Please design a rear cross member of the robot's top frame. The frame is 35 mm square 6063 tube, and its side tubes have inner faces at x ±515 from the centre plane. Your member's front face is 770 mm behind the nose, and other frame tubes butt against its front and rear.

Two ultrasonic sensors hang beneath it at x ±490, y 787.5, looking outward. Each is held by one M4 cap screw, put in from above, and is aimed by a 3 mm pin that stands 2.5 mm proud, 9 mm further outboard. A 0.45 kg radio sits on top, on two M4 screws at x 389 and 421, y 780.

Somebody may lean on the middle with 300 N. Quantity: one a year, used indoors.

Leaning decides the section: 300 × 1,030 / 4 = 77 Nm. The frame's 35 × 35 × 3 tube in 6063-T6 has a modulus of 3,780 mm³, so the stress is 20 MPa, and the butting tubes meet it at full height. It is sawn square at 1,030 mm and drilled in a jig.

A sensor screw through both walls would squeeze the tube. Instead the top wall has an 8.5 mm hole that lets the 7 mm head through, and the screw clamps only the bottom wall through a 4.5 mm hole. A 3.2 mm hole in the bottom wall, at x ±499, takes the aiming pin, so a sensor can go back only in its proper direction.

The radio's screws have no access from inside. Two 6.1 mm holes in the top wall take blind rivet nuts, set after welding. All holes keep clear of mid-span.

The model, in CadQuery:

```python
"""Top cross tube. The solid's origin is on the tube's axis at its left end, which is x -515, y 787.5 in the brief; its top faces +z."""

import cadquery as cq

SIDES = (1, -1)
CLEARANCE = {3: 3.4, 4: 4.5, 5: 5.5, 6: 6.6, 8: 9}
LEAD_IN = 0.5
RIVET_NUT = (6.1, 10)

TUBE, TUBE_WALL = 35, 3
HALF = TUBE / 2
HIP = (550, 700)
TOP_CROSS_Y = 770
ACCESS_HOLE = 8.5
AIM_PIN_AHEAD = 9
AIM_HOLE = 3.2
HIP_SONAR = (490, TOP_CROSS_Y + HALF)
RADIO_AT, RADIO_SCREWS = (405, 780), [(-16, 0), (16, 0)]

INNER_X = HIP[0] - TUBE


def on_tube(points):
    """Points of the plan, on the tube's top face."""
    return [(x + INNER_X, y - TOP_CROSS_Y - HALF) for x, y in points]


sonars = on_tube([(i * HIP_SONAR[0], HIP_SONAR[1]) for i in SIDES])
aim_pins = on_tube([(i * (HIP_SONAR[0] + AIM_PIN_AHEAD), HIP_SONAR[1]) for i in SIDES])
radio_screws = on_tube([(RADIO_AT[0] + x, RADIO_AT[1] + y) for x, y in RADIO_SCREWS])

top = cq.Workplane("XY", origin=(0, 0, HALF))
bottom = cq.Workplane("XY", origin=(0, 0, -HALF))

result = (
    cq.Workplane("YZ")
    .rect(TUBE, TUBE)
    .rect(TUBE - 2 * TUBE_WALL, TUBE - 2 * TUBE_WALL)
    .extrude(2 * INNER_X)
    # Through the tube; the near wall is opened for a screw's head
    .copyWorkplane(top)
    .pushPoints(sonars)
    .cboreHole(CLEARANCE[4], ACCESS_HOLE, TUBE_WALL)
    .copyWorkplane(bottom)
    .pushPoints(aim_pins)
    .circle(AIM_HOLE / 2)
    .cutBlind(TUBE_WALL)
    # Rivet nut holes with a lead-in
    .copyWorkplane(top)
    .pushPoints(radio_screws)
    .cskHole(RIVET_NUT[0], RIVET_NUT[0] + 2 * LEAD_IN, 90, depth=TUBE_WALL)
)
```
